A truck's steering angle is read by an encoder that a gear on the steering ring turns. Needed is that gear with its shaft. Heights are from the top of the 15 mm plate it passes through.

- Ring: module 2.5, 100 teeth, 20 degrees, teeth 0.15 mm thinner than nominal. It spans -62 to -42 mm; centre distance 150 mm.
- Hole in the plate: 40 mm.
- Two 6005 bearings (25 x 47 x 12) at 0 to 12 and 44 to 56 mm.
- Encoder: hollow shaft of 25 mm, from 71 to 110 mm, clamped by a set screw at 105.5. It must slip on by hand.
- The wheel steers 90 degrees each way.
- Lost motion at the wheel: 0.25 degrees at most.
- Load: encoder and bearing drag only. 300 a year.

Gear and shaft are one piece, so no key or joint adds play to the reading. It is turned from quenched and tempered 42CrMo4 and hobbed. With only drag to carry, the teeth need no further hardening.

The centre distance fixes 20 teeth, so the shaft makes 2.5 turns from lock to lock. The teeth are 12 mm wide and stay 4 mm inside the ring's edges, so small height errors don't matter. Thinned by 0.15 mm like the ring's, they leave 0.3 mm of play at 125 mm radius: 0.14 degrees.

A 31 mm neck passes the plate and forms the shoulder for the lower bearing. The seat is 25.01 mm up to 56 mm, where a circlip groove closes the stack. Above that the shaft drops to 24.96 mm, so the encoder slides on.

The part in CadQuery (millimetres):

```python
"""Sensor pinion. Turns the steering encoder; z = 0 is the top of the carrier, the 15 mm plate that it passes through."""

import math
import cadquery as cq

B6005 = (25, 47, 12)
BEARING_GAP = 32
BEARING_STACK = 2 * B6005[2] + BEARING_GAP
RING_LOW = 302
RING_MODULE = 2.5
STEER_TEETH = 20
SLEW_LOW = 327
SLEW_H = 25
SLEW_SEAT, CARRIER_T = 3, 15
CARRIER_LOW = SLEW_LOW + SLEW_H - SLEW_SEAT
CARRIER_TOP = CARRIER_LOW + CARRIER_T
SENSOR_SHAFT_L = 110
ENCODER_PLAY = 0.04
SENSOR_LOW, SENSOR_W = RING_LOW + 4 - CARRIER_TOP, 12
CIRCLIP = {8: (0.8, 7.6, (3.2, 1.5, 1.2, 1.8)), 14: (1, 13.4, (3.5, 2.1, 1.7, 3.3)), 16: (1, 15.2, (3.7, 2.2, 1.7, 3.3)), 20: (1.2, 19, (4, 2.6, 2, 3.6)), 25: (1.2, 23.9, (4.4, 3, 2, 4.2)),
           30: (1.5, 28.6, (5, 3.5, 2, 4.2))}  # DIN 471: thickness, groove, (lug, back, plier hole, gap)
SEAT_GRIP = 0.01
BACKLASH = 0.15


def polar(r, degrees):
    return r * math.cos(math.radians(degrees)), r * math.sin(math.radians(degrees))


def gear(module, teeth, low):
    """Involute teeth, 20 degrees, one of them centred on +x, as a closed outline at z = low."""
    pitch = module * teeth / 2
    base, root, tip = pitch * math.cos(math.radians(20)), pitch - 1.25 * module, pitch + module
    involute = lambda r: math.tan(math.acos(min(base / r, 1))) - math.acos(min(base / r, 1))
    half = lambda r: math.degrees((math.pi * module / 2 - BACKLASH) / 2 / pitch + involute(pitch) - involute(r))
    middle = (2 * base + tip) / 3 + 0.1 * module
    profile = cq.Workplane("XY", origin=(0, 0, low)).moveTo(*polar(root, -half(base)))
    for k in range(teeth):
        at = 360 * k / teeth
        profile = (
            profile
            .lineTo(*polar(base, at - half(base)))
            .threePointArc(polar(middle, at - half(middle)), polar(tip, at - half(tip)))
            .threePointArc(polar(tip, at), polar(tip, at + half(tip)))
            .threePointArc(polar(middle, at + half(middle)), polar(base, at + half(base)))
            .lineTo(*polar(root, at + half(base)))
            .threePointArc(polar(root, at + 180 / teeth), polar(root, at + 360 / teeth - half(base)))
        )
    return profile.close()


top, r, slip = SENSOR_LOW + SENSOR_W, (B6005[0] + SEAT_GRIP) / 2, (B6005[0] - ENCODER_PLAY) / 2
clip_t, clip_d, _ = CIRCLIP[B6005[0]]
groove_top = BEARING_STACK + clip_t + 0.1

shaft = (
    cq.Workplane("XZ")
    .polyline([
        (0, top), (15.5, top),
        (15.5, -0.5), (15, 0),
        (r, 0), (r, BEARING_STACK),
        (clip_d / 2, BEARING_STACK), (clip_d / 2, groove_top),
        (slip, groove_top), (slip, SENSOR_SHAFT_L - 1),
        (slip - 1, SENSOR_SHAFT_L), (0, SENSOR_SHAFT_L),
    ])
    .close()
    .revolve(360, (0, 0, 0), (0, 1, 0))
)

pinion = gear(RING_MODULE, STEER_TEETH, SENSOR_LOW).extrude(SENSOR_W).union(shaft)

result = pinion
```
